- Shields a hydraulic cylinder and its hoses that lie on top of a grabber's boom, under water.
- Datum: the boom's centreline, with lengths from the shoulder pivot.
- The boom is a square aluminium tube, 170 mm wide, with an 8 mm wall and free sides.
- The cylinder lies 123 mm above the centreline and is 48 mm across. Hoses beside it reach 160 mm.
- The cylinder's body ends at 604 mm. Its front port is at 574 mm, and the hose runs back from there over one of the top slide pads, 29 mm above it.
- The cylinder's bracket starts at 96 mm.
- Adjustable slide pads are set with a key from outside, in the top and sides of the tube, between 545 and 575 mm. They need adjusting in service without stripping the boom.
- Ten a year.

The tube itself is the best seat, so the hood slides down over its sides. At 170 mm inside it would have no play and could jam, so it is 170.8 mm wide, and the screws draw each side in by 0.4 mm. A tube's width can vary by more than that, so each hood is folded 0.5 to 1 mm wider than its own tube measures. It overlaps the tube's sides by 35 mm, enough for a row of M8 screws 66 mm above the centreline, at 220 and 480 mm. No brackets are needed.

Inside, the back stands at 165 mm, 5 mm above the highest hose. Two 25 mm bevels take off the corners, so the section needs only four 45° bends with a 6 mm inside radius. I cut and fold it from 3 mm 5052-H32, which bends well and resists the sea, then anodise it.

It starts at 85 mm, behind the cylinder's bracket, and stops at 535 mm. That leaves the last 69 mm of the cylinder bare, with its front port and 39 mm of that port's hose, but the pads begin 10 mm further on and can be reached with the cowl in place. So I wrap the bare hose in a 100 mm length of spiral guard, pushed up to its fitting, which reaches back under the cowl. The guard's 2 mm wall leaves 27 mm over the top pad, no room for a common key: the pad takes a 20 mm stub of 14 mm hexagon bar, turned with a spanner. The ends are cut square, and the lower corners are rounded to 12 mm.

The part in build123d (millimetres):

```python
"""Boom cowl."""

import math
from collections import namedtuple
from build123d import *

def grid(us, vs):
    return [(u, v) for u in us for v in vs]


def both(size):
    return -size, size


def inset(points, by, shut=True):
    """The line that runs so far to the left of these points."""
    spots, moved = [complex(*p[:2]) for p in points], []
    lefts = [1j * (b - a) / abs(b - a) for a, b in zip(spots, spots[1:] + spots[:1])]
    for k, spot in enumerate(spots):
        a, b = lefts[k - 1 if shut or k else 0], lefts[k if shut or k < len(spots) - 1 else k - 1]
        spot += by * (a + b) / (1 + (a * b.conjugate()).real)
        moved.append((spot.real, spot.imag))
    return moved


def rounded(points, radius):
    return [(*p[:2], radius) for p in points]


CLEAR = {3: 3.4, 4: 4.5, 5: 5.5, 6: 6.6, 8: 9, 10: 11, 12: 13.5, 16: 17.5, 20: 22, 24: 26, 30: 33}
Cowl = namedtuple("Cowl", "half bevel back ends side screws")
COWL_T = 3
COWL_SCREW = (8, 10)
BOOM_OUTER = 170
COWL_PLAY = 0.8  # over the tube's width; the screws draw it in
BOOM_COWL = Cowl((BOOM_OUTER + COWL_PLAY) / 2, 25, 165, (85, 535), [(85, 50, 12), (535, 50, 12)], grid((220, 480), (66,)))
ADD, CUT, KEEP = Mode.ADD, Mode.SUBTRACT, Mode.INTERSECT


def closed(corners):
    """A face through corners, each a point or the start, middle and end of an arc."""
    edges = []
    for here, after in zip(corners, corners[1:] + corners[:1]):
        if len(here) == 3:
            edges.append(Edge.make_three_point_arc(*here))
        if (here[-1] - after[0]).length > 1e-6:
            edges.append(Edge.make_line(here[-1], after[0]))
    face = Face(Wire(edges))
    return face if face.normal_at().Z > 0 else -face


def outline(points):
    """A polygon of (u, v) or (u, v, corner radius)."""
    spots, corners = [Vector(p[0], p[1]) for p in points], []
    for k, spot in enumerate(spots):
        radius = points[k][2] if len(points[k]) > 2 else 0
        back, on = (spots[k - 1] - spot).normalized(), (spots[(k + 1) % len(spots)] - spot).normalized()
        half = math.acos(max(-1, min(1, back.dot(on)))) / 2
        if radius:
            leg = radius / math.tan(half)
            corners.append((spot + back * leg, spot + (back + on).normalized() * (radius / math.sin(half) - radius), spot + on * leg))
        else:
            corners.append((spot,))
    return closed(corners)


def disc(diameter, centre=(0, 0)):
    return Face(Wire.make_circle(diameter / 2, Plane((*centre, 0))))


def folded(underside, thickness):
    """The section of a sheet that is bent to the left, with an inside radius of two thicknesses."""
    top = inset(underside, thickness, False)[::-1]
    return outline([underside[0], *rounded(underside[1:-1], 3 * thickness), underside[-1], top[0], *rounded(top[1:-1], 2 * thickness), top[-1]])


def prism(sketch, axis, start, end, mode=ADD):
    """Extrudes a sketch along x (drawn in y, z), y (drawn in x, z) or z (drawn in x, y)."""
    plane, way = {"x": (Plane.YZ, Vector(1, 0, 0)), "y": (Plane.XZ, Vector(0, 1, 0)), "z": (Plane.XY, Vector(0, 0, 1))}[axis]
    faces = [Pos(way * min(start, end)) * (plane * face) for face in (sketch if isinstance(sketch, list) else [sketch])]
    extrude(Sketch(faces), abs(end - start), dir=way, mode=mode)


def holes(points, diameter, axis, start, end):
    prism([disc(diameter, p) for p in points], axis, start, end, CUT)


def cowl_section(cowl):
    """Its outside, across the boom."""
    half, back, low = cowl.half + COWL_T, cowl.back + COWL_T, min(p[1] for p in cowl.side)
    return [(half, low), (half, back - cowl.bevel), (half - cowl.bevel, back), (cowl.bevel - half, back), (-half, back - cowl.bevel), (-half, low)]


def cowl_side(cowl):
    """Its ends are square as far down as the bends reach."""
    (rear, front), back, square = cowl.ends, cowl.back + COWL_T, cowl.back - cowl.bevel - 5 * COWL_T
    return outline([(rear, back), (rear, square, 15), *cowl.side, (front, square, 15), (front, back)] if cowl.side[0][0] != rear else [(rear, back), *cowl.side, (front, back)])


cowl = BOOM_COWL

with BuildPart() as shell:
    prism(folded(cowl_section(cowl), COWL_T), "x", cowl.ends[0], max(cowl.ends[1], cowl.side[-1][0]))
    prism(cowl_side(cowl), "y", *both(2 * cowl.half), KEEP)
    holes(cowl.screws, CLEAR[COWL_SCREW[0]], "y", *both(2 * cowl.half))

result = shell.part
```
